Please design the front end piece of a servo motor, which bolts it to the machine. We need 3,000 a year. The mounting face is z = 0, output toward +z, y up.

- Machine: 86 mm square pad; pilot 80 j6 in a recess 3 mm deep; four M6 at 45° on a 100 mm circle, from behind.
- Steel bearing carrier, held for life: 44 across from z = +2 to −1.5, coned to 48 at −3.5, straight to −24; groove 3 × 1.2 from −7. 533 N radial, 240 N forward.
- Stator housing: face at z = −20, 85.5 mm across flats, bore 80 H7, O-ring 77 × 1.5. A 5 mm pin stands 4 mm proud at (37.75, −23.5).
- Four M4 bolts, 3.9 kN each, at (−23.5, 37.75) and every 90°. Their 7 × 4 mm heads stay below z = 0.
- Winding: keep radius 26 to 36.75 free behind z = −13.5.

Splash-proof, up to 110 °C.

The piece joins a precise pilot to a precise spigot round a steel carrier. It is die cast in A380 round the carrier, then turned on both sides from 0.5 mm of stock.

The flange is 8.5 mm thick. Behind it the corners are recessed between lobes, so M6 heads have room. The pilot is 2 mm high and cannot bottom in the recess.

Between carrier and rim the wall is 4.5 mm thick, from the pilot's face to z = −2.5. Eight ribs, 3 mm thick at the root, stiffen it and end at z = −9, ahead of the winding.

The bolt heads lie in open notches 4.5 mm deep, 0.5 mm below the face. The die forms them, so nothing is counterbored.

The spigot is 79.95 mm across and 4.5 long. Its groove leaves the 1.5 mm O-ring 1.15 mm to the bore, a squeeze of 23%. The pin's hole is 5.2 mm, because the spigot centres the joint and the pin only clocks it.

The model, in CadQuery:

```python
"""Front end bell."""

from math import cos, radians, sin, tan
import cadquery as cq

FRAME, FLANGE_T, FLANGE_CLIP, FLANGE_CORNER_R = 86, 8.5, 3.5, 2
PILOT_D, PILOT_H, PILOT_ROOT_R = 80, 2, 0.2
MOUNT_PCD, MOUNT_HOLE = 100, 7
BODY = 85.5
LOBE_OFFSET, LOBE_R, RECESS_R = 23.5, 5, 8
LOBE_HEIGHT = BODY / 2 - LOBE_R
FRONT_L = 20
DRAFT, CORE_DRAFT, STOCK = 1, 1.5, 0.5
EDGE, ROOT_R = 0.5, 0.5  # lead-in chamfers, and the radius at turned shoulders
TIE_HOLE = 4.6
NOTCH_W = 8
NOTCH_DEPTH = 4.5
NOTCH_DRAFT = 2
TIES = [(-LOBE_OFFSET, LOBE_HEIGHT), (LOBE_HEIGHT, LOBE_OFFSET), (LOBE_OFFSET, -LOBE_HEIGHT), (-LOBE_HEIGHT, -LOBE_OFFSET)]
PIN = (LOBE_HEIGHT, -LOBE_OFFSET)
PIN_DEPTH = 6
PIN_FREE = 5.2
SPARE_LOBES = [(y, x) for x, y in TIES if (y, x) != PIN]
LOBE_CORE_D = 5.6
PIN_CORE_D = 4.5
MOUNT_CORE_D = 6
BORE, SPIGOT_D, SPIGOT_BORE, SPIGOT_L = 80, 79.95, 75, 4.5
GLAND_W = 2
GLAND_DEPTH = 1.15
GLAND_SETBACK = 0.9
INSERT_FACE_D = 44
FRONT_INSERT_D, FRONT_INSERT_L, FRONT_INSERT_NECK = 48, 26, 3.5
FRONT_KEYING = (-7, 3, 1.2)  # keying groove: front edge, width, depth
FRONT_FLOOR, FRONT_BOSS_R, FRONT_BOSS_END = -2.5, 27.5, -13
RIBS, RIB_T, RIB_H = 8, 3, 7


def polar(r, angle):
    return r * cos(radians(angle)), r * sin(radians(angle))


def lean(length, angle=DRAFT):
    return length * tan(radians(angle))


def outline(points):
    """A polygon; a third number rounds that corner."""
    corners = [p[:2] for p in points]
    sketch = cq.Sketch().polygon([*corners, corners[0]])
    for p in points:
        if len(p) == 3:
            sketch.reset().vertices(cq.selectors.NearestToPointSelector((*p[:2], 0))).fillet(p[2])
    return sketch.reset()


def turned(points):
    """A round piece, from the (radius, z) corners of its half section."""
    return cq.Workplane("XZ").placeSketch(outline(points)).revolve(360, (0, 0, 0), (0, 1, 0))


def ring(inner, outer, z0, z1):
    return turned([(inner, z0), (outer, z0), (outer, z1), (inner, z1)])


def fourfold(quarter):
    points = []
    for _ in range(4):
        points += quarter
        quarter = [(-y, x, r) for x, y, r in quarter]
    return points


def lobed(across):
    """The body's corners at that width across the flats."""
    half, grow = across / 2, (across - BODY) / 2
    lobe, root = LOBE_R + grow, RECESS_R - grow
    inner = LOBE_OFFSET + lobe
    return fourfold([(half, inner, lobe), (inner, inner, root), (inner, half, lobe)])


def drafted(points, wide, narrow, angle=DRAFT):
    """A prism along the axis that has that outline at z = wide, and leans in toward z = narrow."""
    return cq.Workplane("XY", origin=(0, 0, wide)).placeSketch(outline(points)).extrude(narrow - wide, taper=angle)


def spigot_edge(face, way):
    """The turned outline of a spigot that stands on that face and points that way, from its tip outward."""
    r, tip = SPIGOT_D / 2, face + way * SPIGOT_L
    return [(SPIGOT_BORE / 2 - 1, tip), (r - EDGE, tip), (r, tip - way * EDGE), (r, face, ROOT_R), (FRAME * 0.62, face)]


def spigot_stock(face, way, d=BORE, length=SPIGOT_L):
    """A spigot or pilot as it is cast."""
    r, root, tip = d / 2 + STOCK, face + way * STOCK, face + way * (length + STOCK)
    return turned([(0, face), (r + 1.1, face), (r + 1.1, root), (r + 0.2, root, 0.7), (r, tip), (0, tip)])


def spigot_waste(face, way):
    edge = spigot_edge(face, way)
    beyond = face + way * (SPIGOT_L + 2)
    return turned([*edge, (edge[-1][0], beyond), (edge[0][0], beyond)])


def spigot_gland(face, way):
    return ring(BORE / 2 - GLAND_DEPTH, BORE / 2 + 1, face + way * GLAND_SETBACK, face + way * (GLAND_SETBACK + GLAND_W))


def pin_hole(spot, face, d):
    """A drilled hole that runs up from that face."""
    r, depth = d / 2, PIN_DEPTH + 0.6
    hole = turned([(0, 0), (r + 0.3, 0), (r, 0.3), (r, depth), (0, depth + 0.6 * r)])
    return hole.translate((*spot, face))


def cored(spots, d, mouth, end):
    """Tapered holes along the axis, d across at their mouths."""
    return cq.Workplane("XY", origin=(0, 0, mouth)).pushPoints(spots).circle(d / 2).extrude(end - mouth, taper=DRAFT)


MOUNTS = [polar(MOUNT_PCD / 2, 45 + 90 * k) for k in range(4)]
FRONT_INSERT_END = PILOT_H - FRONT_INSERT_L
FRONT_INSERT_SKIN = [(INSERT_FACE_D / 2, PILOT_H), (INSERT_FACE_D / 2, PILOT_H - FRONT_INSERT_NECK), (FRONT_INSERT_D / 2, PILOT_H - FRONT_INSERT_NECK - 2),
                     (FRONT_INSERT_D / 2, FRONT_INSERT_END + EDGE), (FRONT_INSERT_D / 2 - EDGE, FRONT_INSERT_END)]
PILOT_EDGE = [(INSERT_FACE_D / 2 - 1, PILOT_H), (PILOT_D / 2 - EDGE, PILOT_H), (PILOT_D / 2, PILOT_H - EDGE), (PILOT_D / 2, 0, PILOT_ROOT_R), (FRAME * 0.7, 0)]


def keying(d, front, width, depth):
    return ring(d / 2 - depth, d / 2 + 1, front, front - width)


def front_insert_body():
    """The insert without its bore: the room that it takes in the die."""
    body = turned([(0, PILOT_H), *FRONT_INSERT_SKIN, (0, FRONT_INSERT_END)])
    return body.cut(keying(FRONT_INSERT_D, *FRONT_KEYING))


def notches():
    """Open seats for the tie bolts' heads."""
    width = NOTCH_W - 2 * lean(NOTCH_DEPTH, NOTCH_DRAFT)
    one = (
        cq.Workplane("XY", origin=(-LOBE_OFFSET, LOBE_HEIGHT + NOTCH_W / 2, -NOTCH_DEPTH))
        .slot2D(NOTCH_W + width, width, 90)
        .extrude(NOTCH_DEPTH + PILOT_H + STOCK, taper=-NOTCH_DRAFT)
    )
    return [one.rotate((0, 0, 0), (0, 0, 1), 90 * k) for k in range(4)]


def front_bell_casting():
    tip = -FRONT_L - SPIGOT_L - STOCK
    half, inner = FRAME / 2 + lean(STOCK), SPIGOT_BORE / 2
    part = (
        drafted(fourfold([(half, half - FLANGE_CLIP, FLANGE_CORNER_R), (half - FLANGE_CLIP, half, FLANGE_CORNER_R)]), STOCK, -FLANGE_T)
        .union(drafted(lobed(FRAME - 2 * lean(FLANGE_T)), -FLANGE_T, -FRONT_L - STOCK))
        .union(spigot_stock(0, 1, PILOT_D, PILOT_H))
        .union(spigot_stock(-FRONT_L, -1))
    )
    # room for the end turns, round the bearing boss
    part = part.cut(turned([(0, tip), (inner, tip), (inner - lean(FRONT_FLOOR - tip, CORE_DRAFT), FRONT_FLOOR, 1.5),
                            (FRONT_BOSS_R + 0.5, FRONT_FLOOR, 1.5), (FRONT_BOSS_R, FRONT_BOSS_END), (0, FRONT_BOSS_END)]))
    ribs = (
        cq.Workplane("XY", origin=(0, 0, FRONT_FLOOR + 0.5))
        .polarArray((FRONT_BOSS_R + inner) / 2, 0, 360, RIBS)
        .rect(inner - FRONT_BOSS_R + 3, RIB_T)
        .extrude(-RIB_H, taper=2 * CORE_DRAFT)
    )
    part = part.union(ribs)
    for notch in notches():
        part = part.cut(notch)
    part = part.cut(cored(MOUNTS, MOUNT_CORE_D, -FLANGE_T, STOCK))
    part = part.cut(cored(TIES, TIE_HOLE + 2 * lean(FRONT_L + STOCK - NOTCH_DEPTH), -FRONT_L - STOCK, -NOTCH_DEPTH))
    for spots, d in ((SPARE_LOBES, LOBE_CORE_D), ([PIN], PIN_CORE_D)):
        part = part.cut(cored(spots, d, -FRONT_L - STOCK, FRONT_FLOOR))
    return part.cut(front_insert_body()).cut(ring(0, INSERT_FACE_D / 2, PILOT_H, PILOT_H + STOCK))


part = (
    front_bell_casting()
    .cut(turned([*PILOT_EDGE, (PILOT_EDGE[-1][0], PILOT_H + 1), (PILOT_EDGE[0][0], PILOT_H + 1)]))
    .cut(spigot_waste(-FRONT_L, -1))
    .cut(spigot_gland(-FRONT_L, -1))
)
part = (
    part.copyWorkplane(cq.Workplane("XY"))
    .pushPoints(MOUNTS)
    .cskHole(MOUNT_HOLE, MOUNT_HOLE + 0.6, 90, depth=FLANGE_T + 1)
)

result = part.cut(pin_hole(PIN, -FRONT_L, PIN_FREE))
```
